- Lies on each end face of a motor's lamination stack and keeps the coils off its sharp steel edges.
- Stack: 47 mm bore, 80 mm outside, 18 teeth 5.5 mm wide with parallel sides. The slot floors lie 26.5 mm from the axis, and the teeth widen into shoes from 36.8 mm.
- Coils are wound over the teeth after the insulator is in place; they reach out to 36.5 mm.
- The stack sits on a hub 46.96 mm across. This seat begins at a shoulder 0.5 mm before the stack and ends level with the stack's far face.
- Slot liners and wires go into the slots from the end. The liners stand 0.5 mm out of the stack at each end.
- Three sensors sit in notches in the tooth tips, from 38.3 mm outward.
- 36 V; the coils run near 110 C and may reach 125 C.
- 2,000 a year.

At 36 V the danger is a wire cut on a steel edge, not a spark through the sheet. Aramid paper, 0.5 mm thick, is tough enough to wind over and stands the heat. A flat shape in 2,000 pieces suits a steel-rule die.

The outline is a ring with 18 plain teeth, 5.5 mm wide like those below, so the slots stay fully open for liners and wires. It leaves out the shoes, which would narrow the slots' mouths.

The outside radius is 37 mm. That covers the coils' 36.5 mm and stays 1.3 mm short of the sensors' notches. The bore is 47 mm, as in the stack. The hub centres the first sheet; the second lies just past the hub's seat, and the slot liners line it up. From there to the slot floor a 3 mm band holds the teeth together.

CAD program (FreeCAD, mm):

```python
"""End insulator."""

import math
import FreeCAD as App
import Part
from FreeCAD import Vector

STATOR_R = 40
STATOR_BORE = 47
SLOTS = 18
TOOTH_W = 5.5
SLOT_FLOOR = 26.5
INSULATOR_T, INSULATOR_R = 0.5, 37


def polar(r, degrees):
    return r * math.cos(math.radians(degrees)), r * math.sin(math.radians(degrees))


def on_tooth(along, across):
    """A point beside the tooth that stands half a pitch above the slot on +x."""
    c, s = polar(1, 180 / SLOTS)
    return along * c + across * s, along * s - across * c


def both_sides(points):
    return [*points, *[(x, -y) for x, y in reversed(points)]]


OPEN_SLOT = both_sides([on_tooth(SLOT_FLOOR, TOOTH_W / 2), on_tooth(STATOR_R, TOOTH_W / 2)])


def flat_outline(points):
    corners = [Vector(x, y, 0) for x, y in points]
    return Part.Face(Part.makePolygon(corners + corners[:1]))


# Turned half a pitch so that the rim's seam falls in a slot
disc = Part.makeCylinder(INSULATOR_R, INSULATOR_T).rotated(Vector(0, 0, 0), Vector(0, 0, 1), 180 / SLOTS)
bore = Part.makeCylinder(STATOR_BORE / 2, INSULATOR_T)
slot = flat_outline(OPEN_SLOT).extrude(Vector(0, 0, INSULATOR_T))
slots = [
    slot.rotated(Vector(0, 0, 0), Vector(0, 0, 1), 180 / SLOTS + i * 360 / SLOTS)
    for i in range(SLOTS)
]
insulator = disc.cut(bore).cut(slots)

result = insulator
Part.show(result)
```
